Lid over the cutting height knob of a robotic mower, flush in the ring round it. Datum: hinge axis and middle plane.

- Opening in the ring: about 175 mm wide at the hinge, 124 mm from the hinge to its rounded front edge.
- Under the lid's edge lies the shell's deck, 4 mm below the lid's top. It reaches 3 mm in from the ring's edge at the sides and 17 mm in front.
- Hinge: the shell has two slots, 3.5 mm wide and open upward, that end at x = ±92.5. Between x = ±84 there is room for the lid's rear edge. The ring, fitted later, closes the slots from above.
- Knob: axis 61 mm ahead of the hinge. Its pointer is 26 mm long, the knob's top 5 mm below the hinge axis.
- The owner has to read five settings, 20 to 60 mm, 60 degrees apart, with the lid shut. Seen from above with the hinge at the top, the pointer stands at the left for 20 mm and turns clockwise to 60 mm.
- It opens with one finger and stays open by itself; it may lean back on the hatch behind, whose front edge lies 10.6 mm behind the hinge axis and 6.3 mm below it.
- Sun, rain, a leaning hand. 50,000 a year.

The setting must be readable with the lid shut, which calls for a clear plastic. I choose smoked polycarbonate, because it takes a leaning hand without cracking. It has to be a UV-stabilised grade, as the plain one turns yellow and brittle in the sun. The plate is 2.5 mm thick and follows the curve of the mower's top. Along the front and sides a rim at least 2 mm wide and 3.8 mm deep stiffens it, interrupted by the finger notch. The gap to the ring is 0.6 mm.

The hinge costs no extra pieces. Two ears carry moulded pins of 3.2 mm that drop into the 3.5 mm slots, and the ring locks them in. The side faces of the ears are up to 9 mm high and would drag in the tool if they stood upright, so they have 1 degree of draft, which thins each ear by 0.2 mm at its tip. The tool parts at the pins' axis, as its upper half forms the tops of the pins; the outer faces therefore lean in from there both upward and downward. The rear edge ends 3.2 mm behind the axis, so the lid can swing about 155 degrees, well past upright, and lie back on the hatch.

A round notch of about 28 mm radius, cut 14 mm into the front edge, takes a finger. Under its edge the deck leaves 1.5 mm, room for a fingernail but not for a fingertip or a glove; the lid weighs some 50 g and has no catch, so a nail lifts it. Five grooves, 1 mm wide and 0.4 mm deep, run from 29 to 37 mm round the knob's axis, just outside the pointer. By grooves alone the owner couldn't tell 20 mm from 60, so the figures 20, 30, 40, 50 and 60 stand at their outer ends, 5 mm high and 0.4 mm deep, upright when the hinge is at the top. The tool is polished for a clear view, but left matt in the grooves and figures, so that they show.

The part in CadQuery (millimetres):

```python
"""Knob cover, drawn in its place on the mower: the nose points to -y, and the hinge axis lies at y = -18.6, z = 220.3."""

import math
import cadquery as cq

THIN = 2.5
DRAFT = 1
SEAM = 0.4  # gap between two panels of the skin
CROWN_START, CROWN_STEP, CROWN_HALF = -300, 60, 240
CROWN = (49, 125, 179, 213, 227, 234, 237, 241, 243, 245, 242, 231, 206, 167)  # along the middle, nose to tail
CAMBER = (140, 129, 117, 102, 82, 66, 55, 46, 39, 37, 40, 43, 47, 50)  # its fall to the sides
SWELL, SWELL_Y, SWELL_REACH, SWELL_FROM = 25, 125, 105, 130  # the arch over each wheel
RING = ((0, -187), (58, -170), (103, -119), (128, -40), (137, 60), (137, 151), (117, 227), (66, 269), (0, 282))
DECK = 9
RING_INNER = 44
RING_BEVEL = 5
LID_HINGE = (-18.6, 220.3)
LID_PIN = 3.2
LID_EAR = 84
LID_TAIL = 3.2
NOTCH_Y, NOTCH_R, TICKS, TICK = -157, 28, (180, 120, 60, 0, -60), (29, 37)  # finger notch; marks for 20 to 60 mm
KNOB_Y = -80
FIGURE_R = 42  # the marks' figures stand on this radius
# Windows that turn a block of 3 x 5 mm into a digit: middle x, y and size
DIGITS = {0: ((0, 0, 1.4, 3.4),),
          2: ((-0.65, 1.05, 2.7, 1.3), (0.65, -1.05, 2.7, 1.3)),
          3: ((-0.65, 1.05, 2.7, 1.3), (-0.65, -1.05, 2.7, 1.3)),
          4: ((0, 1.7, 1.4, 2.6), (-0.65, -1.7, 2.7, 2.6)),
          5: ((0.65, 1.05, 2.7, 1.3), (-0.65, -1.05, 2.7, 1.3)),
          6: ((0.65, 1.05, 2.7, 1.3), (0, -1.05, 1.4, 1.3))}
UP = cq.Vector(0, 0, 1)


def tan(degrees):
    return math.tan(math.radians(degrees))


def polar(radius, degrees, x=0, y=0):
    return x + radius * math.cos(math.radians(degrees)), y + radius * math.sin(math.radians(degrees))


def block(x, y, wide, long, z0, z1, draft=DRAFT):
    """A drafted block: the outline holds at z0 and narrows toward z1."""
    base = cq.Workplane("XY", origin=(x, y, z0)).rect(wide, long)
    if not draft:
        return base.extrude(z1 - z0)
    lean = 2 * abs(z1 - z0) * tan(draft)
    return base.workplane(offset=z1 - z0).rect(wide - lean, long - lean).loft(ruled=True)


def blend(values, y):
    k = min(max(int((y - CROWN_START) // CROWN_STEP), 0), len(values) - 4)
    u = (y - CROWN_START) / CROWN_STEP - k
    weights = ((1 - u) ** 3, 3 * u**3 - 6 * u**2 + 4, -3 * u**3 + 3 * u**2 + 3 * u + 1, u**3)
    return sum(v * w for v, w in zip(values[k:], weights)) / 6


def crown(x, y):
    """Height of the top surface."""
    side, along = abs(x) / CROWN_HALF, min(abs(y - SWELL_Y) / SWELL_REACH, 1)
    arch = SWELL * (1 - along**2) ** 2 * (max(abs(x) - SWELL_FROM, 0) / (CROWN_HALF - SWELL_FROM)) ** 2
    return blend(CROWN, y) - blend(CAMBER, y) * (0.6 * side**2 + 0.4 * side**4) + arch


def crown_normal(x, y):
    return cq.Vector(crown(x - 0.5, y) - crown(x + 0.5, y), crown(x, y - 0.5) - crown(x, y + 0.5), 1).normalized()


def on_crown(x, y, depth=0):
    """The point over x, y that lies depth inside the top surface."""
    return cq.Vector(x, y, crown(x, y) - depth / crown_normal(x, y).z)


def under_crown(depth):
    """All that lies deeper than depth under the top surface."""
    grid = [[on_crown(x, y, depth) for x in range(-260, 261, 20)] for y in range(-280, 341, 20)]
    top = cq.Face.makeSplineApprox(grid, tol=0.02, minDeg=3)
    return cq.Workplane(obj=cq.Solid.extrudeLinear(top, cq.Vector(0, 0, -320)))


def track(half, count=48):
    """A smooth symmetric outline at even steps: each point with its inward direction in plan."""
    points = [cq.Vector(x, y, 0) for x, y in half]
    other = [cq.Vector(-x, y, 0) for x, y in reversed(half) if x]
    curve = cq.Edge.makeSpline(points + other, periodic=True)
    steps = [k / count for k in range(count)]
    return [(curve.positionAt(s), UP.cross(curve.tangentAt(s)).normalized()) for s in steps]


def loop(points, spans=6):
    """A closed smooth line through points, in a few spans."""
    count, step = len(points), len(points) // spans

    def at(k):
        return points[k % count]

    def slope(k):
        return ((at(k + 1) - at(k - 1)) * 8 - (at(k + 2) - at(k - 2))) * (1 / 12)

    return cq.Wire.assembleEdges([
        cq.Edge.makeSpline(
            [at(k + i) for i in range(step + 1)],
            tangents=[slope(k), slope(k + step)],
            parameters=[float(i) for i in range(step + 1)],
            scale=False,
        )
        for k in range(step // 2, count, step)
    ])


def ring_line(inset, depth=None, z=None):
    """The ring's outline moved inward: on the crown at a depth, or level at z."""
    plan = [p + n * inset for p, n in track(RING)]
    return loop([on_crown(p.x, p.y, depth) if z is None else cq.Vector(p.x, p.y, z) for p in plan])


def sheath(inset, draft=1.5):
    """What lies inside the ring's outline on the crown, with walls that widen downward by draft."""
    reach = 14
    wires = [
        ring_line(inset - 140 * tan(draft), z=100),
        ring_line(inset - reach * tan(draft), reach),
        ring_line(inset + reach * tan(draft), -reach),
        ring_line(inset + reach * tan(draft), z=280),
    ]
    return cq.Workplane(obj=cq.Solid.makeLoft(wires, True))


def digit(n, x, y):
    """A digit 5 mm high with strokes of 0.8, its top toward the hinge."""
    figure = block(x, y, 3, 5, 215, 240, draft=0)
    for dx, dy, wide, long in DIGITS[n]:
        figure = figure.cut(block(x + dx, y + dy, wide, long, 214, 241, draft=0))
    return figure


hinge_y, hinge_z = LID_HINGE
lid = (
    sheath(RING_INNER + SEAM + 0.2)
    .intersect(block(0, hinge_y + LID_TAIL - 100, 300, 200, 190, 260, draft=0))
    .intersect(under_crown(RING_BEVEL))
    .cut(under_crown(DECK - 0.2))
)
hollow = (
    sheath(RING_INNER + 2.6)
    .intersect(under_crown(RING_BEVEL + THIN))
    .intersect(block(0, KNOB_Y, 2 * LID_EAR - 4, 200, 200, 240))
)
lid = lid.cut(hollow)
notch_r = NOTCH_R - 0.5
notch = cq.Solid.makeCone(notch_r, notch_r + 30 * tan(3), 30, cq.Vector(0, NOTCH_Y, 205), UP)
lid = lid.cut(cq.Workplane(obj=notch))

# ears and hinge pins; the tool parts at the pins' axis, and the ears' outer faces lean in from there, up and down
for side in (1, -1):
    x = side * (LID_EAR - 1)
    ear = (
        cq.Workplane("YZ", origin=(x - 3, hinge_y, hinge_z))
        .polyline([(-2.7, -2.7), (2.7, -2.7), (2.8, 5), (-2.8, 5)])
        .close()
        .extrude(6)
        .faces("<Z")
        .edges("|X")
        .fillet(2.6)
        .intersect(block(x, hinge_y, 4, 30, hinge_z + 6, 210))
    )
    lid = lid.union(ear)
    for z in (210, 240):
        lid = lid.cut(block(side * (LID_EAR + 10), hinge_y + 1, 20, 20, hinge_z, z, draft=-DRAFT))
    pin = cq.Workplane("YZ", origin=(x, hinge_y, hinge_z)).circle(LID_PIN / 2).extrude(side * 9)
    lid = lid.union(pin)

# figures 20 to 60 at the marks' outer ends
engraving_floor = under_crown(RING_BEVEL + 0.4)
for tens, a in enumerate(TICKS, 2):
    x, y = polar(FIGURE_R, a, 0, KNOB_Y)
    mark = (
        cq.Workplane("XY", origin=(0, KNOB_Y, 215))
        .transformed(rotate=(0, 0, a))
        .center((TICK[0] + TICK[1]) / 2, 0)
        .rect(TICK[1] - TICK[0], 1)
        .extrude(25)
        .union(digit(tens, x - 2, y))
        .union(digit(0, x + 2, y))
    )
    lid = lid.cut(mark.cut(engraving_floor))

result = lid
```
